A crane hook lifts a drum gripper by this pin, which lies across two steel lugs. From the outer face of the front lug, the lugs occupy 0 to 6 mm and 46 to 52 mm; their bores are 20.5 mm, with 0.8 mm chamfers. The hook is 20 mm wide with a bowl radius of 18 mm, and carries 3.43 kN anywhere between the lugs. The pin goes in from the front and must stay captive, using a 3 mm thick ISO 7089 washer of size 20 and an ISO 1234 split pin of 5 × 32 mm behind the rear lug. A label on the front lug begins 15 mm below the pin's axis. The place is damp, and 600 are needed a year.

The worst bending comes with the hook in the middle: 3434 N × 46 mm / 4 = 39.5 N m. A 20 mm shank takes that at 39 500 / 785 = 50 MPa, so plain C45 is ample. It is turned from bar, cross drilled and zinc plated against the damp.

The head is 25 mm across and 7 mm high, which stops it at the front lug and keeps it 2.5 mm clear of the label. A 0.8 mm fillet under the head sits inside the bore's chamfer. The 5 mm cross hole is centred 58.5 mm from the head's face. With 52 mm of lugs and 3 mm of washer, that leaves 1 mm of end play for tolerances and paint. Another 8 mm beyond the hole's centre backs up the split pin, and a 1 mm chamfer on the tip leads the pin through both bores.

CAD program (CadQuery, mm):

```python
"""Lifting pin. Headed pin that lies in the crane hook; the face under its head is z = 0."""

import cadquery as cq

CHEEK_T = 6
CHEEK_GAP = 40  # takes a latched hook of 1 t
CHEEK_FACE = CHEEK_GAP / 2 + CHEEK_T
PIN_D = 20
PIN_HEAD_D = 25
PIN_HEAD_H = 7
PIN_HEAD_CHAMFER = 0.5
PIN_FILLET = 0.8  # under the head
PIN_LEAD = 1  # chamfer on the tip
PIN_END_PLAY = 1  # takes 0.3 on the cheeks' outer faces, which the jig sets, 0.25 of coat, 0.3 on the washer and 0.1 on the hole
PIN_TAIL = 8  # beyond the cross hole
WASHER_T = 3
SPLIT_HOLE = 5  # as ISO 2341 has it in a pin of 20, for a split pin ISO 1234 5 x 32
SPLIT_AT = 2 * CHEEK_FACE + PIN_END_PLAY + WASHER_T + SPLIT_HOLE / 2
PIN_L = SPLIT_AT + PIN_TAIL

pin = (
    cq.Workplane("XY")
    .circle(PIN_HEAD_D / 2)
    .extrude(-PIN_HEAD_H)
    .edges("%CIRCLE")
    .chamfer(PIN_HEAD_CHAMFER)
    .union(cq.Workplane("XY").circle(PIN_D / 2).extrude(PIN_L))
)
pin = pin.edges(cq.selectors.RadiusNthSelector(0)).edges("<Z").fillet(PIN_FILLET)
pin = pin.faces(">Z").edges().chamfer(PIN_LEAD)

split_hole = (
    cq.Workplane("XZ")
    .center(0, SPLIT_AT)
    .circle(SPLIT_HOLE / 2)
    .extrude(PIN_D, both=True)
)

result = pin.cut(split_hole)
```
